A robot's forearm rolls on a hollow shaft, with the cables passing through it. Positions are measured back from the shaft's front face.

- Forearm: 80 mm socket, 3 mm deep, bolted to the front face.
- Front oil seal 80 x 95 x 8, at 6 to 14 mm.
- Crossed-roller bearing 70 x 100 x 13, at 25 to 38 mm. It is the only bearing.
- Ring gear, bore 70 mm, at 38.5 to 63 mm, with a 0.5 mm shim before it and an 8 mm wide key.
- A KM13 nut (M65x2) clamps gear, shim and bearing.
- Rear oil seal 60 x 72 x 7, at 89 to 96 mm.
- A fixed pipe, 50 mm outside, runs through the middle.
- Torque 130 N m peak; roll ±190°.

We need 1,500 a year.

Bearing, gear, nut and rear seal go on from the rear, so the diameters step down that way: 80, 70, 65 and 60 mm. The step from 80 to 70 mm is the shoulder against which the nut clamps the bearing, shim and gear.

The 52 mm bore clears the fixed pipe by 1 mm all round. Stress doesn't set the walls: 130 N m gives about 3 MPa of shear in the 70 mm part. The thinnest wall under load is 4 mm, at the rear seal's lip; behind it the free end tapers to 1.5 mm.

Eight M5 threads on a 66 mm circle lie midway in the front wall. At about 10 kN each and a friction of 0.1 they hold 260 N m, twice the peak.

I turn it from C45 tube, 98 mm long. The thread ends in a relief groove, and the key seat is milled 4 mm deep. Plain C45 is too soft for a seal's lip, so both seal tracks are induction hardened to at least 45 HRC. Then they and the bearing journal are ground.

A seal's lip needs a taper of about 2 mm a side; pushed over a 0.5 mm chamfer, it would be cut or folded. So the last 5.5 mm of the rear end taper at 20° from 60 to 56 mm. The taper starts 92.5 mm back, under the seal's rear half; the lip faces the gear and runs ahead of it, at about 90 mm.

The front end can't have such a taper, which would take away the 3 mm that centre the forearm in its socket. It keeps a 0.5 mm chamfer, so the front seal must go on over a thin tapered sleeve, which is then drawn off, before the forearm is bolted on.

The model, in CadQuery:

```python
"""J4 shaft, on which the forearm rolls. z runs forward along its axis: the front face is at z = 189, the rear end at z = 91."""

import math
import cadquery as cq

STOCK = 3  # how far a hole's cutter reaches above its mouth
LEAD = 0.5  # lead-in chamfer
SEAL_SLOPE = math.tan(math.radians(20))  # of a shaft's end that a seal's lip is pushed over


def spin(points):
    """Revolves a section of (diameter, height) points about z."""
    return cq.Workplane("XZ").polyline([(d / 2, h) for d, h in points]).close().revolve(360, (0, 0, 0), (0, 1, 0))


CASE_REAR = 97
J4_BEARING_X = 151
J4_BEARING_W = 13
J4_NUT_Z, J4_END = 126, 189

start = CASE_REAR - 6
shoulder = J4_BEARING_X + J4_BEARING_W
bore = 52
tail = 56  # the diameter that the lower end tapers to, for a seal

# no nose: the front end centres the forearm
outside = [
    (tail, start),
    (60, start + (60 - tail) / 2 / SEAL_SLOPE),
    (60, 112),
    (65 - 2 * LEAD, 112),
    (65, 112 + LEAD),
    (65, J4_NUT_Z - 3),
    (62, J4_NUT_Z - 3),  # groove behind the thread
    (62, J4_NUT_Z + 1),
    (70 - 2 * LEAD, J4_NUT_Z + 1),
    (70, J4_NUT_Z + 1 + LEAD),
    (70, shoulder),
    (80 - 2 * LEAD, shoulder),
    (80, shoulder + LEAD),
    (80, J4_END - LEAD),
    (80 - 2 * LEAD, J4_END),
]
inside = [
    (bore + 2 * LEAD, J4_END),
    (bore, J4_END - LEAD),
    (bore, start + LEAD),
    (bore + 2 * LEAD, start),
]
shaft = spin(outside + inside)

# DIN 6885 A key, on +x of a shaft along z
key_w, key_sunk, key_start, key_length = 8, 4, 129, 20
key_seat = (
    cq.Workplane("YZ", origin=(70 / 2 - key_sunk, 0, key_start + key_length / 2))
    .slot2D(key_length, key_w, 90)
    .extrude(key_sunk + 1)
)
shaft = shaft.cut(key_seat)

# forearm bolts: M5, 20 long, of which 10 in the forearm
m, pitch, length, grip = 5, 0.8, 20, 10
core = 4.2
depth = length - grip + 2 * pitch
drilled = depth + 2.5 * pitch
point = core / 2 * math.tan(math.radians(20))
tapped = spin([
    (0, STOCK),
    (m, STOCK),
    (m, -depth),
    (core, -depth),
    (core, -drilled),
    (0, -drilled - point),
]).val()
holes = (
    cq.Workplane("XY", origin=(0, 0, J4_END))
    .polarArray(66 / 2, 0, 360, 8)
    .eachpoint(lambda loc: tapped.moved(loc), useLocalCoordinates=True)
)
for hole in holes.vals():
    shaft = shaft.cut(cq.Workplane(obj=hole))

result = shaft
```
